Each breaker pole needs a sliding clip that locks it to a 35 mm hat rail. It must snap on when the unit is pressed home, and release with a screwdriver from the front.

Heights are from the case's lower end, depths from its back.

- Guide: 18.2 mm wide, depth 1.45 to 4.25, height 4.8 to 22.5.
- Rail lip: 1 mm thick, lying against the case at depth 5; lower edge at height 23.
- Ribs: one from each side of the guide, both ending 6.1 mm from its centre. One is at height 6.3 to 7.5, the other at 13.3 to 14.5. They should limit the travel.
- Spring: 2.6 mm across, standing on the lower rib 7.6 mm off centre. It is 9.5 mm long when fitted, and pushes the clip up with 4.6 N, rising 1.85 N per mm.

Below the case 19 mm is free. 400,000 a year.

Snapping on, holding and releasing all come from one flat slide, 2.7 mm thick, moulded in acetal because it runs dry in its guide.

The tip reaches height 24.3, so it sits 1.3 mm behind the rail's lip. Its back slopes, and the lip pushes the clip down as the unit is pressed on. The front face ramps, so the gap to the case narrows from 1.15 to 0.8 mm, and a 1 mm lip sits there with almost no play.

A 12 mm stem passes between the ribs. The 17.9 mm head has its shoulder at height 17, where the spring pushes. The 16 mm flange below stops under the lower rib. Pulled down 2.5 mm, the shoulder meets the upper rib, and the lip is free.

The tab hangs 4 mm below the case, with a 5.8 x 2 mm slot for the screwdriver. Full pull takes 1.85 x 5 = 9 N.

CAD program (build123d, mm):

```python
"""Rail clip. Y is the height from the case's lower end; Z = 0 is the clip's back, at depth 1.5."""

from contextlib import contextmanager
from build123d import *

PITCH = 27
HEIGHT = 80.5
MID = HEIGHT / 2
RIB = 1.2
DRAFT = 0.5
REAR_SEAM = 13.5
RAIL_RECESS = 35.5
RAIL_LOW = MID - RAIL_RECESS / 2
GUIDE_SIDE = 3
CLIP_T = 2.7
CLIP_DROP = 4
CLIP_STEM, CLIP_SHOULDER, CLIP_SEAT, CLIP_GRIP, CLIP_TRAVEL, CLIP_RAMP, CLIP_LAND = 6, 17, 7.5, 1.8, 2.5, 0.35, 0.4


@contextmanager
def layer(root, tip, mode=Mode.ADD, draft=None):
    """A sketch, extruded from Z = root to Z = tip. Walls over 3 high get draft: a rib narrows toward its tip, a pocket widens."""
    with BuildSketch(Plane.XY.offset(root), mode=Mode.PRIVATE) as sketch:
        yield
    way = Vector(0, 0, tip - root)
    angle = DRAFT * (way.length > 3.01) if draft is None else draft
    solids = [Solid.extrude(face, way) for face in sketch.sketch.faces()]
    if angle:
        neutral, angle = Plane((0, 0, root), z_dir=way), -angle if mode == Mode.SUBTRACT else angle
        solids = [s.draft([f for f in s.faces() if abs(f.normal_at().Z) < 0.5], neutral, angle) for s in solids]
    add(solids, mode=mode)


def outline(corners, mode=Mode.ADD):
    """A polygon; a third number rounds that corner."""
    face = Face(Wire.make_polygon([corner[:2] for corner in corners]))
    for x, y, *radius in corners:
        if radius and radius[0]:
            face = face.fillet_2d(radius[0], [face.vertices().sort_by_distance((x, y))[0]])
    add(face if face.normal_at().Z > 0 else -face, mode=mode)


def rect(x0, y0, x1, y1, mode=Mode.ADD, r=0):
    outline([(x0, y0, r), (x1, y0, r), (x1, y1, r), (x0, y1, r)], mode)


# Drawn on its back: X across the pole, Y up, Z toward the lip of the hat rail
tip, wide = RAIL_LOW + CLIP_GRIP, REAR_SEAM - GUIDE_SIDE - 1.55
side = [(4.5, -CLIP_DROP, 2), (4.5, 2.6), (8, 2.6), (8, CLIP_SEAT - RIB), (CLIP_STEM, CLIP_SEAT - RIB), (CLIP_STEM, CLIP_SHOULDER), (wide, CLIP_SHOULDER), (wide, tip)]
with BuildPart() as clip:
    with layer(0, CLIP_T):
        outline(side + [(-x, y, *r) for x, y, *r in side[::-1]])
        rect(-2.9, -2.6, 2.9, -0.6, Mode.SUBTRACT)  # for a screwdriver
    with BuildSketch(Plane.YZ):  # lead-in for the rail, and a ramp that wedges its lip against the case
        outline([(tip - CLIP_GRIP, 0), (tip, 0), (tip, CLIP_T - CLIP_RAMP - CLIP_LAND)])
        outline([(tip - CLIP_TRAVEL, CLIP_T), (tip, CLIP_T - CLIP_RAMP), (tip, CLIP_T)])
    extrude(amount=PITCH, both=True, mode=Mode.SUBTRACT)

result = clip.part
```
